A caster wheel needs a pin to run on, fixed for good in its fork. The fork's two legs are soft steel, 1.5 mm thick and 28 mm apart over their outsides, with 6.2 mm holes in line. Between them turns a plastic hub, 24.4 mm long, with a plain bore that widens from 6.2 to 6.6 mm. Its 0.6 mm of end float must survive the fastening. The wheel load is up to 400 N, the floor is wet, and the yearly number is 150,000.

A screw and nut could be overtightened and pinch the hub, and could work loose. I use a cold-headed rivet in C10C steel, zinc plated, with a 6 mm shank.

The hub spreads the load along the shank, so the bending is about 400 × (2 × 26.5 − 24.4) / 8 = 1.4 N·m, or 67 MPa.

One end has a domed head, 9.5 mm across and 2 mm high. The other has a 4 mm hollow, and its thin wall is rolled outward to 8 mm across. Rolling a tube takes much less force than upsetting a solid end, and it is done down to a fixed stop, 28 mm from the head, so the legs aren't drawn in and the float stays. The hollow sinks 1 mm into the far leg, which lets the tail roll down fully even on a fork that is slightly narrow.

CAD program (CadQuery, mm):

```python
"""Axle. Semi-tubular rivet: the head lies below z = 0, the rolled tail above the grip."""

import math

import cadquery as cq

AXLE_D = 6
AXLE_HEAD_D = 9.5
AXLE_HEAD_H = 2
ROLL_D, ROLL_H, ROLL_R, HOLLOW_D, HOLLOW_CONE = 8, 1.8, 0.8, 4, 1  # the axle's rolled tail
HOLLOW_SINK = 1  # the hollow reaches into the leg, so that the tail also rolls down on a short stack
FORK_W = 28

grip = FORK_W

dome_h = AXLE_HEAD_H / 2
dome_r = ((AXLE_HEAD_D / 2) ** 2 + dome_h**2) / (2 * dome_h)
half_angle = math.asin(AXLE_HEAD_D / 2 / dome_r) / 2
dome_mid = (dome_r * math.sin(half_angle), -AXLE_HEAD_H + dome_r * (1 - math.cos(half_angle)))

axle = (
    cq.Workplane("XZ")
    .moveTo(0, -AXLE_HEAD_H)
    .threePointArc(dome_mid, (AXLE_HEAD_D / 2, -AXLE_HEAD_H + dome_h))
    .lineTo(AXLE_HEAD_D / 2, 0)
    .lineTo(AXLE_D / 2, 0)
    .lineTo(AXLE_D / 2, grip)
    .lineTo(ROLL_D / 2, grip)
    .lineTo(ROLL_D / 2, grip + ROLL_H)
    .lineTo(HOLLOW_D / 2, grip + ROLL_H)
    .lineTo(HOLLOW_D / 2, grip - HOLLOW_SINK)
    .lineTo(0, grip - HOLLOW_SINK - HOLLOW_CONE)
    .close()
    .revolve(360, (0, 0, 0), (0, 1, 0))
    .faces(">Z")
    .edges()
    .fillet(ROLL_R)
)

result = axle
```
